On each side of a carriage that straddles a bridge beam, a part holds the sheet hood and gives a pleated bellows a face to stick to. From the lower front edge of the carriage's 16 mm thick deck, with y to the rear and z up, the deck has M5 threads at y = 28, 158 and 288, z = 8; the beam with its stops and cable chain passes below the deck from y = -22 to 297, over a tray whose lips reach up to z = -171; the hood lies inside at z = 130.5 and y = 341.5, with its rear top corner cut off from y = 287.4 on top to z = 79.4 behind, and takes M4 screws at y = -12 and 248 on top and at z = 44 and -136 behind; and the front cover is at y = -67, with a floor block behind it that reaches back to y = -55 and has its top at z = -166. The bellows' rim is 20 mm wide, spans y = -51 to 336 and reaches up to z = 47. Loads are light, low moving mass helps, and 300 are needed a year.

The beam has to pass through, so the plate is an arch: a body above the deck's underside and two legs reaching down 165 mm, before and behind the beam. Laser cutting gives this outline directly from 8 mm 6061-T6 plate; holes are then drilled in a jig.

The opening runs from y = -24 to 312. That leaves 2 mm to the beam's stops in front and 15 mm to the chain behind. The legs end 6 mm above the tray's lips, and the front one 1 mm above the floor block. The front leg is 42 mm wide and the rear one 29.5 mm, which gives the bellows a face on both sides.

Top and rear edges follow the hood and carry its M4 threads, 10 mm deep. In 8 mm plate these keep 2 mm of metal on each side.

All threads sit at mid-thickness and the deck's holes go straight through, so one piece fits left and right. It is powder-coated white.

The model, in build123d:

```python
"""Carriage side. x from mid-thickness, z from the deck's underside; y is the machine's, with the deck's front edge at y = 42."""

from build123d import *

SHEET = 1.5  # all covers; the inner bend radius is one thickness
CHEEK_LOW = 1390
DECK_BACK = 354
DECK_LOW = 1556
DECK_T = 16
DECK_SIDE_Y = (70, 200, 330)
SIDE_T, SIDE_FRONT, SIDE_OPEN = 8, -24, (18, DECK_BACK)
HOOD_TOP = 1688
HOOD_KNEE = 330
HOOD_BACK = 385
HOOD_SHOULDER = 1636
HOOD_TOP_SCREW_Y, HOOD_BACK_SCREW_Z = (30, 290), (1420, 1600)
THREADS = {3: (0.5, 3.4, 6.5), 4: (0.7, 4.5, 8), 5: (0.8, 5.5, 10), 6: (1, 6.6, 11), 8: (1.25, 9, 15), 10: (1.5, 11, 18), 16: (2, 17.5, 26), 20: (2.5, 22, 33)}
FACES = {"+z": (0, 0, 0), "-z": (180, 0, 0), "+x": (0, 90, 0), "-x": (0, -90, 0), "+y": (-90, 0, 0), "-y": (90, 0, 0)}
DOWN = (Align.CENTER, Align.CENTER, Align.MAX)
CUT = Mode.SUBTRACT


def both(size, middle=0):
    return (middle - size, middle + size)


def grid(first, second):
    return [(a, b) for a in first for b in second]


def on(face, level, spots):
    """Seats on a flat face, each with its z pointing out of the material; spots give the other two coordinates in the order x, y, z."""
    k = "xyz".index(face[1])
    return [Location((*spot[:k], level, *spot[k:]), FACES[face]) for spot in spots]


def drill(seats, d, depth):
    with Locations(*seats):
        Cylinder(d / 2, depth, align=DOWN, mode=CUT)


def clear(seats, thread, depth, sink=0):
    drill(seats, THREADS[thread][1], depth)
    if sink:
        drill(seats, THREADS[thread][2], sink)


def tap(seats, thread, depth, blind=False):
    drill(seats, thread, depth)
    if blind:
        drill(seats, round(thread - THREADS[thread][0] + 0.01, 1), depth + 3 * THREADS[thread][0])


def outline(points):
    """A polygon; a third number rounds that corner."""
    with BuildSketch() as shape:
        Polygon(*(p[:2] for p in points), align=None)
        for x, y, radius in (p for p in points if len(p) == 3):
            fillet(shape.vertices().sort_by_distance((x, y, 0))[0], radius)
    return shape.sketch


def prism(shape, axis, span, mode=Mode.ADD):
    """A sketch in the other two coordinates, in the order x, y, z, drawn along the axis."""
    plane = {"x": Plane.YZ.offset(span[0]), "y": Plane.XZ.offset(-span[0]), "z": Plane.XY.offset(span[0])}[axis]
    extrude(plane * shape, amount=span[1] - span[0], dir=[float(axis == a) for a in "xyz"], mode=mode)


top, back, low, (near, far) = HOOD_TOP - SHEET - DECK_LOW, HOOD_BACK - SHEET, CHEEK_LOW + 1 - DECK_LOW, SIDE_OPEN
shape = outline([(SIDE_FRONT, low), (near, low), (near, 0, 5), (far, 0, 5), (far, low), (back, low), (back, HOOD_SHOULDER - 1 - DECK_LOW, 5), (HOOD_KNEE - 1, top, 5), (SIDE_FRONT, top)])
with BuildPart() as side:
    prism(shape, "x", both(SIDE_T / 2))
    clear(on("+x", SIDE_T / 2, grid(DECK_SIDE_Y, [DECK_T / 2])), 5, SIDE_T)
    tap(on("+z", top, grid([0], HOOD_TOP_SCREW_Y)), 4, 10, blind=True)
    tap(on("+y", back, grid([0], [z - DECK_LOW for z in HOOD_BACK_SCREW_Z])), 4, 10, blind=True)

result = side.part
```
